Staff open this flap to change a vehicle's batteries. It should lie flush when shut, and stay level when open, as people will put a battery on it.

Datum: middle of the opening's lower edge, on the panel's outer face.

- Opening: 126 × 154 mm.
- Hinge: 6 mm shoulder screws, 15 mm up and 12 mm in, held in lugs whose faces are 62.1 mm from the middle.
- Frame behind the panel: back face 3.2 mm in, uprights from 66.1 mm outward. The open flap may rest on it.
- Magnetic catch at the top, its poles 2 mm in from the outer face.
- Finger pull, fixed behind: its pocket is 88 mm wide, from 80 to 120 mm up. The top 8 mm must stay covered, for fingers to hook behind.
- Batteries 98 mm wide pass through the middle.
- Load: 36 N at the open flap's tip.
- 100 a year.

The flap needs a stay that can't get lost or pinch a battery, so it is folded from the flap itself. The material is 2 mm DC01, laser-cut, folded and powder coated; steel also gives the catch something to hold.

The face is 123 × 151 mm, which leaves a 1.5 mm gap all round. An 88 × 32 mm slot opens the pull's pocket and covers its top 8 mm.

Side flanges stiffen the face and carry 6.3 mm holes for the shoulder screws. Near the hinge each flange runs on into a leg with a tab bent outward. As the flap opens, the legs swing upright, and at 90° the tabs' edges meet the back of the frame 39 mm above the hinge. A battery at the tip, 137 mm out, presses them with 36 × 137 / 39 = 126 N, or 63 N each.

The open legs stand 119 mm apart inside, so a 98 mm battery passes between them.

The part in FreeCAD (millimetres):

```python
"""Hatch. Flush flap, hinged low down. The tabs on its two legs meet the hatch frame when it lies level.

Drawn shut: y is up, z points inward from the outer face, and the datum, the middle of the opening's lower edge, is at (0, 259, 0)."""

import FreeCAD as App
import Part
from FreeCAD import Vector

SHELL_T = 1.2
BRACKET_T = 2
OPENING_W, OPENING_Z0, OPENING_Z1, HATCH_GAP = 126, 259, 413, 1.5
PULL_W, PULL_H, PULL_Z = 88, 32, 355
HATCH_T = 2
HINGE_Z = 274
HINGE_IN = 12
HINGE_HOLE = 6.3
HATCH_FLANGE, HATCH_LEG, HATCH_TAB = 20, 44, 9  # side flanges, with legs whose tabs stop the open hatch


def polygon(points):
    """Makes a flat face from its corners."""
    return Part.Face(Part.makePolygon(points + points[:1]))


def fold(x0, x1, y0, y1, z0, z1, centre, axis):
    """Makes a quarter bend from the end face of a sheet, given by its two opposite edges along y."""
    section = polygon([Vector(x0, y0, z0), Vector(x1, y0, z1), Vector(x1, y1, z1), Vector(x0, y1, z0)])
    # A section with no width in x or z is still a rectangle, as its edges along y lie t apart
    return section.revolve(centre, axis, 90)


HATCH_W = OPENING_W - 2 * HATCH_GAP

t, z0, z1 = HATCH_T, OPENING_Z0 + HATCH_GAP, OPENING_Z1 - HATCH_GAP
tab_z1 = HINGE_Z + HINGE_IN - SHELL_T - BRACKET_T
tab_l = tab_z1 - HINGE_Z + 8

plate = Part.makeBox(HATCH_W - 4 * t, z1 - z0, t, Vector(-HATCH_W / 2 + 2 * t, z0, 0))
pull = Part.makeBox(PULL_W, PULL_H, t, Vector(-PULL_W / 2, PULL_Z - PULL_H / 2, 0))
pull = pull.makeFillet(1, [e for e in pull.Edges if e.BoundBox.ZLength > t / 2])
plate = plate.cut(pull)

# Side flange at +x, with its leg
x = HATCH_W / 2
cheek_bend = fold(x - 2 * t, x - 2 * t, z0, z1, 0, t, Vector(x - 2 * t, 0, 2 * t), Vector(0, -1, 0))
corners = [(z1, 0), (z0, 0), (z0, HINGE_IN - 2 * t), (HINGE_Z - 8, HATCH_FLANGE), (HINGE_Z - 8, HATCH_LEG), (tab_z1, HATCH_LEG),
           (tab_z1, HATCH_LEG - 8), (tab_z1 + 30, HATCH_FLANGE - 2 * t), (z1 - 10, HATCH_FLANGE - 2 * t), (z1, 6)]
cheek = polygon([Vector(x, z, 2 * t + y) for z, y in corners]).extrude(Vector(-t, 0, 0))
cheek = cheek.cut(Part.makeCylinder(HINGE_HOLE / 2, t + 2, Vector(x - t - 1, HINGE_Z, HINGE_IN), Vector(1, 0, 0)))

# Tab, folded outward from the end of the leg
leg_end = 2 * t + HATCH_LEG
tab_bend = fold(x - t, x, tab_z1 - tab_l, tab_z1, leg_end, leg_end, Vector(x + t, 0, leg_end), Vector(0, 1, 0))
tab = Part.makeBox(HATCH_TAB, tab_l, t, Vector(x + t, tab_z1 - tab_l, leg_end + t))
tab = tab.makeFillet(1, [e for e in tab.Edges
                         if e.BoundBox.ZLength > t / 2 and e.CenterOfMass.x > x + t + HATCH_TAB / 2])

side = [cheek_bend, cheek, tab_bend, tab]
other_side = [s.mirror(Vector(0, 0, 0), Vector(1, 0, 0)) for s in side]

result = plate.multiFuse(side + other_side).removeSplitter()
Part.show(result)
```
